One sheet of the stator core of an eight-pole servo motor; the stack is 72 mm long. Angles run from a tooth's centre.

- Rotor: 79.6 diameter, with a 0.6 mm running gap. About 1.2 mWb passes through each tooth at up to 200 Hz.
- Twelve coils, one a tooth: 88 turns of 0.67 mm wire, laid by a 1.7 mm needle that needs a 2 mm lane between coils. Insulation takes 0.5 mm on every slot wall and 0.5 more at the mouth.
- Frame: bore 120 H6, aluminium; the stack must be tight in it when cold.
- A 4 mm dowel at 90 degrees reaches in to 57.8 radius and carries the torque.
- The sheets are glued to each other by their bonding varnish, as the dowel spans only eight of the 144.
- End insulators: three 2.4 mm pegs at 55 radius, at 30, 150 and 270 degrees. They must centre although the mouldings shrink.
- 1,728,000 a year.

The field alternates at 200 Hz, so the core is built of thin sheets: 0.5 mm M400-50A, punched and blanked in a progressive die. The 120.09 mm outside gives the shrink fit, and the 80.8 bore leaves the 0.6 gap.

Teeth are 11 mm wide, which puts 1.2 mWb / (11 × 72 mm²) = 1.5 T in them. The slots reach 53 mm out, measured along the teeth. After insulation and lane, each coil has about 54 mm² for 88 × 0.67² = 40 mm² of wire. The price is a yoke only 5.2 mm deep behind the slots, which runs close to saturation. Mouths of 3 mm let the needle in.

The dowel's notch, 4.1 wide, and the peg slots lie behind teeth, where the yoke is deeper. The peg slots are radial, 3.3 × 2.5: a peg can move in or out as the moulding shrinks, while three together still centre it.

CAD program (CadQuery, mm):

```python
"""Lamination."""

from math import cos, radians, sin, tan
import cadquery as cq

SLOTS = 12
SHEET_T = 0.5
STATOR_D, STATOR_BORE, TOOTH_W, SHOE_AT, YOKE_AT, SLOT_MOUTH, SLOT_R = 120.09, 80.8, 11, 42, 53, 3, 0.6
NOTCH_W = 4.1
NOTCH_AT = 57.5
PEG_R = 55
PEG_ANGLE = 30
PEG_SLOT = (3.3, 2.5)  # length, width: three radial slots centre and clock an end insulator, however it shrinks


def turned(point, angle):
    x, y = point
    return x * cos(radians(angle)) - y * sin(radians(angle)), x * sin(radians(angle)) + y * cos(radians(angle))


HALF_SLOT = 180 / SLOTS


def beside_middle(x, gap):
    """How far from a tooth's centre line the slot's middle lies at x, less half of gap."""
    return x * tan(radians(HALF_SLOT)) - gap / 2 / cos(radians(HALF_SLOT))


def mirrored(half):
    """The same points on the other side of the slot's middle."""
    return [turned((x, -y), 2 * HALF_SLOT) for x, y in half[::-1]]


def slot_line(start, inset=0):
    """The wall of the slot between the teeth at 0 and 30 degrees: under a shoe, up the tooth, along the yoke and back."""
    shoe, yoke, flank = SHOE_AT + inset, YOKE_AT - inset, TOOTH_W / 2 + inset
    half = [(shoe, start), (shoe, flank), (yoke, flank)]
    return [*half, (yoke, beside_middle(yoke, 0)), *mirrored(half)]


mouth = (
    cq.Workplane("XY")
    .box(6, SLOT_MOUTH, SHEET_T, centered=(True, True, False))
    .translate((SHOE_AT, 0, 0))
    .rotate((0, 0, 0), (0, 0, 1), HALF_SLOT)
)
slot = (
    cq.Workplane("XY")
    .polyline(slot_line(beside_middle(SHOE_AT, 0))[:-1])
    .close()
    .extrude(SHEET_T)
    .edges("|Z")
    .fillet(SLOT_R)
    .union(mouth)
)
notch = (
    cq.Workplane("XY")
    .box(NOTCH_W, 10, SHEET_T, centered=(True, False, False))
    .edges("|Z")
    .fillet(0.3)
    .translate((0, NOTCH_AT, 0))
)

part = cq.Workplane("XY").circle(STATOR_D / 2).circle(STATOR_BORE / 2).extrude(SHEET_T)
for k in range(SLOTS):
    part = part.cut(slot.rotate((0, 0, 0), (0, 0, 1), 360 * k / SLOTS))
part = part.cut(notch)

pegs = (
    cq.Workplane("XY")
    .polarArray(PEG_R, PEG_ANGLE, 360, 3)
    .slot2D(*PEG_SLOT)
    .extrude(SHEET_T)
)

result = part.cut(pegs)
```
